Closes a quadcopter's rear and holds its battery plug and receiver antenna. 300 a year, outdoors.

- Datum: craft's centre, heights from the upper deck's top; y aft, mm.
- Decks: undersurface at -2.5, lower deck's top at -22.5. Posts, 5 across, at (±22.5, 32).
- Rear arms, 5 thick, at 45°.
- Deck tail: 90° V notch, apex y 69.5, end y 77.
- Strut ends, radius 4, 5.5 wide, running outward and 20° aft, top at -5.5, screwed to the deck at (±10.5, 72) over spacers 6 across.
- XT60 plug 15.6 x 8 at y 82.3, top at -4, facing down; M2.5 ears at x ±11. Unplugging pulls 60 N.
- Capacitor 10 x 20 along y from 30.5, height -16.
- Receiver 9 x 11 x 4; USB socket at (10.5, 61.2), 9.8 high, flush with the deck.
- Upright antenna, 2.4 thick, away from metal. Plug and antenna come with leads on.

So many small seats in one piece call for a print, and the antenna calls for plastic. I use PETG, printed upright on its rear wall, with support under the boom.

The wall is 1.8 mm thick. Two sleeves, bored 5.3 mm, slide over the posts, and a cradle between them takes the last 4.5 mm of the capacitor, which is glued in. The boom runs aft under the deck. Round each spacer it leaves 3 mm of plastic, trapped between deck and strut, so it needs no screws of its own there. A key fills the deck's V notch.

The plug's pocket is 16 x 8.4 mm and open below, with a channel for its leads. Screws from above hold its ears through 3 mm of plastic. Unplugging puts 30 N on each head's 9.7 mm² ring, about 3 MPa.

A fin rises 24 mm above the deck, with a 2.5 mm bore for the antenna and a 1.4 mm slit that lets it in from below on its lead; glue keeps it there. The chamber ahead holds receiver and USB socket.

CAD program (CadQuery, mm):

```python
"""Tail housing. The rear wall, the boom that it carries under the deck's tail, the battery plug's seat and the receiver antenna's fin."""

import math
import cadquery as cq

ROOT2 = math.sqrt(2)
PLATE, POST, SPACER = 2.5, 20, 3
FLOOR = -PLATE - POST  # top of the bottom plate
REAR_SEAT = -PLATE - SPACER  # top of the struts, called braces here
INNER_POST = (22.5, 32)
BRACE_ROOT = (10.5, 72)
SLEEVE_BORE = 5.3
SLEEVE_D = 7.8
PLAY = 0.1  # across the antenna in its bore
TAIL_END = 77
TAIL_NOTCH = 69.5
TAIL_SLOT_Y = 61.2
ARM_T = 5
BRACE_W = 5.5
BRACE_BOSS = 4
WALL, GAP = 1.8, 0.2
COVER_FOOT = FLOOR + GAP  # the covers leave the decks to bear on the arms
BOOM_HALF, BOOM_UNDER, TAIL_FLOOR, FIN_TOP, DIPOLE_Y = 16.5, -12, -10.5, 24, 93.3
KEEL_HALF, CHINE_Z = 9, -9  # the tail cone's lower facets
DIPOLE_D, DIPOLE_SLIT, USB_H = 2.4, 1.4, 9.8
XT60_W = 15.6
XT60_T = 8
XT60_Y = 82.3
XT60_TOP = -4
XT60_POLE = 3.6
EAR_X, EAR_W, EAR_T, EAR_SEAT = 11, 6, 3.5, -1  # the XT60 panel plug's two M2.5 ears
CAN_D, CAN_L, CAN_AT = 10, 20, (0, 30.5, -16)
MAIN_D = 4.2


def both_sides(*half):
    """The corners of one side, followed by their mirror images."""
    return [*half, *[(-x, y) for x, y in reversed(half) if x]]


def pair(x, y):
    return [(x, y), (-x, y)]


def diagonal(along, across):
    """A plan point, given along and across the rear left arm."""
    return (along - across) / ROOT2, (along + across) / ROOT2


def prism(corners, low, high, plane="XY"):
    """A polygon drawn on a plane and extruded from low to high."""
    return cq.Workplane(plane).workplane(offset=low).polyline(corners).close().extrude(high - low)


def cylinders(points, z, radius, height):
    """Upright cylinders that start at z; a negative height goes down."""
    return cq.Workplane("XY", origin=(0, 0, z)).pushPoints(points).circle(radius).extrude(height)


def facets(*points):
    """A faceted lump over its corner points."""
    corners = [cq.Vector(*p) for p in points]
    faces = {}
    for a in corners:
        for b in corners:
            for c in corners:
                normal = (b - a).cross(c - a)
                if normal.Length < 1e-6:
                    continue
                normal = normal.normalized()
                heights = [(p - a).dot(normal) for p in corners]
                if max(heights) > 1e-6:
                    continue  # a facet has every corner on or below it
                used = tuple(i for i, h in enumerate(heights) if h > -1e-6)
                if used in faces:
                    continue
                rim = [corners[i] for i in used]
                centre = sum(rim, cq.Vector(0, 0, 0)) * (1 / len(rim))
                u = (rim[0] - centre).normalized()
                v = normal.cross(u)
                rim.sort(key=lambda p: math.atan2((p - centre).dot(v), (p - centre).dot(u)))
                faces[used] = cq.Face.makeFromWires(cq.Wire.makePolygon(rim, close=True))
    return cq.Workplane(obj=cq.Solid.makeSolid(cq.Shell.makeShell(list(faces.values()))))


REAR_WALL_OUT, REAR_WALL_END = 43.4, 55


def rear_wall():
    """Stands between the decks on two posts, and cradles the capacitor."""
    outer, inner, beside = REAR_WALL_OUT, REAR_WALL_OUT - WALL, ARM_T / 2 + GAP
    half = [(inner * ROOT2 - REAR_WALL_END + WALL, REAR_WALL_END - WALL), diagonal(inner, beside), diagonal(outer, beside), (outer * ROOT2 - REAR_WALL_END, REAR_WALL_END)]
    wall = prism(both_sides(*half), COVER_FOOT, -PLATE)
    seam = prism([diagonal(r, across) for r, across in ((outer - 0.5, beside), (outer, beside), (outer, 19), (outer - 0.5, 19))], -13.2, -12.2)
    cradle = cq.Workplane("XY").box(CAN_D + 3.6, 8, CAN_AT[2] - COVER_FOOT, centered=(True, False, False)).translate((0, REAR_WALL_END - 9, COVER_FOOT))
    can = cq.Workplane("XZ", origin=CAN_AT).circle(CAN_D / 2 + 0.15).extrude(-(CAN_L + 1.5))
    return (
        wall.cut(seam)
        .cut(seam.mirror("YZ"))
        .union(cylinders(pair(*INNER_POST), COVER_FOOT, SLEEVE_D / 2, POST - GAP))
        .cut(cylinders(pair(*INNER_POST), COVER_FOOT, SLEEVE_BORE / 2, POST))
        .union(cradle)
        .cut(can)
    )


top, bevel, floor, block = -PLATE, (REAR_WALL_OUT + GAP) * ROOT2, TAIL_FLOOR, TAIL_END + 1
wall, front, root = rear_wall(), REAR_WALL_END - WALL / 2, (REAR_WALL_OUT - WALL / 2) * ROOT2
boom = prism(both_sides((root - front, front), (BOOM_HALF, root - BOOM_HALF), (BOOM_HALF, block)), BOOM_UNDER, top)
room = prism(both_sides((9.5, 45), (9.5, bevel - 9.5), (BOOM_HALF - WALL, bevel - 9.5), (BOOM_HALF - WALL, 66.2), (4.8, 66.2), (4.8, TAIL_NOTCH)), floor, top)
chine = prism([(KEEL_HALF, BOOM_UNDER), (BOOM_HALF, BOOM_UNDER), (BOOM_HALF, CHINE_Z)], -block, -BRACE_ROOT[1], "XZ")
cone = facets(*[(s * x, y, z) for s in (1, -1) for x, y, z in ((BOOM_HALF, block, top), (BOOM_HALF, block, CHINE_Z), (KEEL_HALF, block, BOOM_UNDER), (13, 82, 0), (12, block, 0), (3.6, 98, 0), (3.6, 98, -8.5), (10.4, 88, -10))])
key = prism(both_sides((0, TAIL_NOTCH + 0.9), (block - TAIL_NOTCH - 0.9, block)), top, 0)
ear = facets((0.4, TAIL_NOTCH + 1.3, 0), (6.6, TAIL_END + 0.4, 0), (10, 80.5, 0), (10, 82, 0), (0.4, 82, 0), (10, 80.7, 6.8), (10, 82, 6.8), (0.4, 80.7, 4.6), (0.4, 82, 4.6))
fin = facets(*[(s * x, y, z) for s in (1, -1) for x, y, z in ((4, 82, 0), (5.5, 88, 0), (3.6, 98, 0), (2.2, 88, FIN_TOP), (4.3, 91.5, FIN_TOP), (4.3, 94, FIN_TOP), (2.2, 97, FIN_TOP))])
wide = XT60_POLE + MAIN_D / 2 + 0.3
channel = prism(both_sides((4.8, 64), (4.8, TAIL_NOTCH), (wide, block), (wide, XT60_Y)), BOOM_UNDER, XT60_TOP)
slit = prism([(TAIL_NOTCH, BOOM_UNDER), (99, BOOM_UNDER), (99, 6.7), (DIPOLE_Y, 6.7), (DIPOLE_Y, -2), (TAIL_NOTCH, -2)], -DIPOLE_SLIT / 2, DIPOLE_SLIT / 2, "YZ")

tail = wall.union(boom).union(cone).union(key).union(ear).union(ear.mirror("YZ")).union(fin)

# bosses for the battery plug's screws
screws = pair(EAR_X, XT60_Y)
tail = (
    tail.union(cylinders(screws, XT60_TOP - EAR_T, 4.5, 9.5))
    .cut(cylinders(screws, XT60_TOP - EAR_T, 1.4, 9.5))
    .cut(cylinders(screws, EAR_SEAT, 2.7, 10))
)
tail = tail.cut(room)
tail = tail.cut(channel).cut(slit)  # open below, so plug and antenna go in with their leads on

# brings the USB socket flush with the deck
tail = tail.union(cq.Workplane("XY").box(8.6, 10, -USB_H - floor, centered=(True, True, False)).translate((BRACE_ROOT[0], TAIL_SLOT_Y, floor)))

# the braces' roots
seat = (*BRACE_ROOT, REAR_SEAT)
brace = (
    cq.Workplane("XY", origin=seat)
    .circle(BRACE_BOSS + GAP)
    .extrude(BOOM_UNDER)
    .union(cq.Workplane("XY", origin=seat).transformed(rotate=(0, 0, 20)).rect(10, BRACE_W + 1.5, centered=(False, True)).extrude(BOOM_UNDER))
    .union(cq.Workplane("XY", origin=seat).rect(10, 5.7, centered=False).extrude(BOOM_UNDER))
)
tail = tail.cut(brace).cut(brace.mirror("YZ"))
tail = tail.cut(chine).cut(chine.mirror("YZ"))  # the cone's lower facets run forward into the braces' notches
tail = tail.cut(cylinders(pair(*BRACE_ROOT), 0, 3.1, REAR_SEAT))

# a notch in each flank, under the deck
tail = tail.cut(cq.Workplane("XY", origin=(0, 0, top)).pushPoints(pair(BOOM_HALF, 70.5)).rect(2.6, 8).extrude(-2))

plug = cq.Workplane("XY", origin=(0, XT60_Y, XT60_TOP)).rect(XT60_W + 2 * GAP, XT60_T + 2 * GAP).extrude(-12)
flange = cq.Workplane("XY", origin=(0, XT60_Y, XT60_TOP)).slot2D(2 * EAR_X + EAR_W + 2 * GAP, EAR_W + 2 * GAP).extrude(-12)
tail = tail.cut(plug).cut(flange)

tail = tail.cut(cylinders([(0, DIPOLE_Y)], FIN_TOP, (DIPOLE_D + PLAY) / 2, -40))
tail = tail.cut(cylinders([(0, DIPOLE_Y)], FIN_TOP, 2.6, -3))

# the groove up the fin's front
tail = tail.cut(cq.Workplane("XY").box(1.6, 3, 24).rotate((0, 0, 0), (1, 0, 0), -14).translate((0, 85, 13)))

result = tail
```
